The tyre of a small indoor robot car has to grip smooth, dusty floors while the car turns by scrubbing its wheels sideways. It sits on a plastic rim with a seat 47.4 mm in diameter and 21.8 mm wide, between two lips of 51.4 mm; the rim is 25 mm wide overall. The finished wheel must measure 65 mm across, since the car's speed and distance counting depend on it, and be no wider than 30 mm. Each wheel carries 5 N and passes up to 0.1 N m to the floor. A worker pulls the tyre on by hand and uses no glue. The yearly need is 120,000.

Natural rubber grips well and stretches enough to go over the lips. It is pressed in a closed mould and stripped off its core.

At 5 N a solid tyre would hardly flex, so this one is a hollow shell with 2 mm of rubber under the tread. Its two beads are 45.6 mm in inner diameter. On the 47.4 mm seat they stay stretched by 4%, and their outer faces lie against the lips. During fitting they open to 51.4 mm, about 13%.

The tyre is 27 mm wide, so its walls stand 1 mm proud of the rim on each side. The tread is slightly crowned, with round shoulders. Five rows of 28 blocks, 0.8 mm high, are staggered round the tyre, so the gaps don't all meet the floor at once. Whether the stretch alone stops the tyre from creeping on the rim at stall is to be tested.

CAD program (build123d, mm):

```python
"""Tyre. A hollow shell whose beads lie between the rim's lips; z = 0 is its middle."""

from build123d import *

WHEEL_D = 65
TYRE_W = 27
RIM_W = 25
LIP_R = 25.7
LIP_T = 1.4
BARREL_R = 23.7
TREAD_PITCHES, TREAD_DEPTH, TREAD_GAP, TREAD_CROWN, SHOULDER_R = 28, 0.8, 3, 1.2, 2.6
TYRE_WALL, TYRE_GRIP = 2, 0.9
TREAD_ROWS = [(-13.5, -7.9, 0), (-7, -3, 0.25), (-2.1, 2.1, 0.5), (3, 7, 0.25), (7.9, 13.5, 0)]  # from, to, lead in pitches


def crowned(radius, width):
    """The tyre's outer section: a crowned tread, round shoulders and side walls that run in to the rim's lips."""
    side = TYRE_W / 2 - width
    with BuildSketch() as section:
        with BuildLine():
            crown = ThreePointArc((radius - TREAD_CROWN, -side), (radius, 0), (radius - TREAD_CROWN, side))
            Polyline(crown @ 1, (BARREL_R - 1, side), (BARREL_R - 1, -side), crown @ 0)
        make_face()
        fillet(section.vertices().group_by(Axis.X)[-1], SHOULDER_R)
    return section.sketch


def tread_block(start, end):
    with BuildPart() as block:
        with BuildSketch(Plane.XZ):
            add(crowned(WHEEL_D / 2, 0.1))
            with Locations((WHEEL_D / 2, (start + end) / 2)):
                Rectangle(2 * (TREAD_DEPTH + TYRE_WALL), end - start, mode=Mode.INTERSECT)
        revolve(axis=Axis.Z, revolution_arc=360 / TREAD_PITCHES - TREAD_GAP)
    return block.part


bead, inside = RIM_W / 2 - LIP_T - 0.2, WHEEL_D / 2 - TREAD_DEPTH - TYRE_WALL
with BuildPart() as tyre:
    with BuildSketch(Plane.XZ):
        add(crowned(WHEEL_D / 2 - TREAD_DEPTH, 0))
    revolve(axis=Axis.Z)
    for start, end, lead in TREAD_ROWS:
        block = tread_block(start, end)
        with PolarLocations(0, TREAD_PITCHES, lead * 360 / TREAD_PITCHES + TREAD_GAP / 2):
            add(block)
    with BuildSketch(Plane.XZ):
        with BuildLine():
            Polyline((0, 0), (0, TYRE_W / 2), (LIP_R + 1, TYRE_W / 2), (LIP_R, RIM_W / 2), (LIP_R, bead + 0.2), (BARREL_R - TYRE_GRIP, bead), (BARREL_R - TYRE_GRIP, bead - TYRE_WALL), (LIP_R + 0.5, bead - TYRE_WALL))
            Polyline((LIP_R + 0.5, bead - TYRE_WALL), (LIP_R + 1.5, bead - 0.5), (inside - 0.8, bead - 1.2))
            TangentArc((inside, 0), (inside - 0.8, bead - 1.2), tangent=(0, 1))
            Line((inside, 0), (0, 0))
        make_face()
        mirror(about=Plane.XZ)
    revolve(axis=Axis.Z, mode=Mode.SUBTRACT)

result = tyre.part
```
